We need a support along the left side wall of a steel wall cabinet, to carry the front trims over the wiring space. Take the wall's inner face and the cabinet's mid-height as datums. The trims lie flat on a plane square to the wall. Five M6 × 12 screws hold them, all 31.4 mm from the wall, at -1,040, -816, -691, 20 and 731 mm from mid-height. The trims are 1.9 mm thick and their outer edge is 23.9 mm from the wall.

The support carries about 9 kg of trims. Fitters take the screws out from the front for service and cannot reach behind. The end wall's inner face is at -1,090 mm, and a folded trim wall crosses at 815 mm. The wall is 1.9 mm mild steel, and the cabinet is painted after assembly. We build 2,000 cabinets a year, one support in each.

The job is a flat seat with five threads that work from one side. A plain angle does it: DC01 sheet, 1.9 mm, punched on the turret and folded once. It is spot welded to the wall and powder coated with the cabinet. Silicone plugs keep the powder out of the five threads, where it would jam the screws.

The seat reaches 42 mm from the wall. That puts 10.6 mm of metal beyond the screw line and laps the trims by 18 mm. The other leg lies 25 mm along the wall and leaves about 21 mm flat for the welds.

An M6 thread in bare 1.9 mm sheet would have less than two turns. The turret draws each hole 1.5 mm through and taps it, which gives 3.4 mm of thread and saves five weld nuts. The angle runs from -1,080 to 805 mm, so it stays 10 mm clear of both the end wall and the trim's fold.

CAD program (OpenSCAD, mm):

```openscad
// Left rail. x = 0 is the cabinet's middle, so the wall's inner face is at x = -556.9.
// y = 0 is mid-height, and the trims lie on z = 0.

$fn = 96;

SHEET = 1.9;  // 14 gauge; an inner bend radius is one thickness
COLLAR_H = 1.5;  // of a hole that is drawn through and tapped
BOX_X = 558.8;
WALL_X = BOX_X - SHEET;
TRIM_SCREW_X = 525.5;
SIDE_SCREW_YS = [-691, 20, 731];
BOTTOM_SCREW_YS = [-1040, -816];
RAIL_W = 42;
RAIL_LEG = 25;
RAIL_YS = [-1080, 805];
eps = 0.01;

screw_ys = concat(BOTTOM_SCREW_YS, SIDE_SCREW_YS);

function arc(centre, r, from, to, steps = $fn / 4) =
    [for (i = [0:steps])
        let (a = from + (to - from) * i / steps)
        centre + r * [cos(a), sin(a)]];

// The (x, z) section of the bent sheet.
module section() {
    bend = [-WALL_X + 2 * SHEET, -2 * SHEET];
    polygon(concat(
        [[-WALL_X, -RAIL_LEG]],
        arc(bend, 2 * SHEET, 180, 90),
        [[-WALL_X + RAIL_W, 0], [-WALL_X + RAIL_W, -SHEET]],
        arc(bend, SHEET, 90, 180),
        [[-WALL_X + SHEET, -RAIL_LEG]]
    ));
}

// Extrudes an (x, z) sketch.
module along_y(ys) {
    translate([0, ys[1], 0])
        rotate([90, 0, 0])
            linear_extrude(ys[1] - ys[0])
                children();
}

// Tapped holes in a sheet whose upper face holds the points, drawn through to its underside.
module collars(points, d, t, h = COLLAR_H) {
    difference() {
        union() {
            children();
            for (p = points)
                translate(p - [0, 0, t + h])
                    cylinder(d = d + t, h = h + t / 2);
        }
        for (p = points)
            translate(p - [0, 0, t + h + eps])
                cylinder(d = d, h = t + h + 2 * eps);
    }
}

collars([for (y = screw_ys) [-TRIM_SCREW_X, y, 0]], 6, SHEET)
    along_y(RAIL_YS)
        section();
```
